Please design the free piston of an air hammer. It is also the hammer's only air valve. The datum is the anvil's face, where it strikes; sizes run backward from there.

- 0 to 14 mm: exhaust space, 26 mm bore.
- 14 to 24 mm: narrow bore, 20 mm.
- From 24 mm: 24 mm bore, with live air at 6 bar let in between 24 and 30 mm.
- 82 mm: closed end.

Live air must always push the piston back. After 11 mm of return it must also reach the space behind the piston, and that space must open to exhaust 5 mm before the blow. Allow 20 mm of travel back from the blow, and 8 mm forward beyond it. Expect some 4,000 blows of about 1.8 J a minute, with only oil mist for lubrication. Yearly need: 4,000.

A stepped piston gives the two forces: the ring between a 20 mm shank and a 24 mm head has 138 mm2, the whole rear face 452 mm2. At 6 bar that is 83 N back and 271 N forward.

The length is 82 - 20 = 62 mm. The shank is 24 + 8 = 32 mm long, so the head has its 8 mm of overrun before it meets the narrow bore. Four 4 mm cross ports sit 11 mm from the tip. They span 9 to 13 mm, so they begin to leave the narrow bore after 11 mm of return and open 5 mm before the blow. A 10 mm bore from the rear joins them to the space behind, and stops 6.5 mm short of the striking face, with a 2 mm radius in its corner.

It is 16MnCr5, turned, case-hardened 0.8 mm deep to 60 HRC over a tough core, and ground to 0.03 mm of play, since it has no rings.

The part in CadQuery (millimetres):

```python
"""Piston."""

import cadquery as cq

SHANK_BORE = 20
HEAD_BORE = 24
LAND_TO = 74
PORT_D = 4
LEAD_IN, EDGE = 1, 0.5
BLOW_X = 50
FOLLOW_THROUGH = 8
PISTON_L, PISTON_PLAY, PISTON_BORE, PISTON_FLOOR, PISTON_FLOOR_R, PISTON_PORT_Z = 62, 0.03, 10, 6.5, 2, 11
SHANK_L = LAND_TO + FOLLOW_THROUGH - BLOW_X


def turned(profile):
    """A round body about z from its outside (diameter, z), closed on the axis at both ends."""
    points = [(0, profile[0][1]), *((d / 2, z) for d, z in profile), (0, profile[-1][1])]
    return cq.Workplane("XZ").polyline(points).close().revolve(360, (0, 0, 0), (0, 1, 0))


def bevelled(d, end, size):
    """The chamfer at an end of a diameter, size signed toward the middle."""
    return [(d - 2 * abs(size), end), (d, end + size)][::1 if size > 0 else -1]


def undercut(d, start, end):
    """A round-bottomed relief for the grinding wheel."""
    return (
        cq.Workplane("XY", origin=(0, 0, start))
        .circle(d / 2 + 5)
        .circle(d / 2)
        .extrude(end - start)
        .edges("%CIRCLE")
        .edges(cq.selectors.RadiusNthSelector(0))
        .fillet(0.48 * (end - start))
    )


def piston_outside():
    shank, head = SHANK_BORE - PISTON_PLAY, HEAD_BORE - PISTON_PLAY
    return [*bevelled(shank, 0, LEAD_IN), (shank, SHANK_L), *bevelled(head, SHANK_L, EDGE), *bevelled(head, PISTON_L, -EDGE)]


PISTON_UNDERCUT = (SHANK_BORE - 2, SHANK_L - 2, SHANK_L)

bore = (
    cq.Workplane("XY", origin=(0, 0, PISTON_FLOOR))
    .circle(PISTON_BORE / 2)
    .extrude(PISTON_L - PISTON_FLOOR)
    .faces("<Z")
    .edges()
    .fillet(PISTON_FLOOR_R)
)

piston = turned(piston_outside()).cut(undercut(*PISTON_UNDERCUT)).cut(bore)
for plane in ("YZ", "XZ"):
    port = cq.Workplane(plane, origin=(0, 0, PISTON_PORT_Z)).circle(PORT_D / 2).extrude(HEAD_BORE / 2, both=True)
    piston = piston.cut(port)

result = piston
```
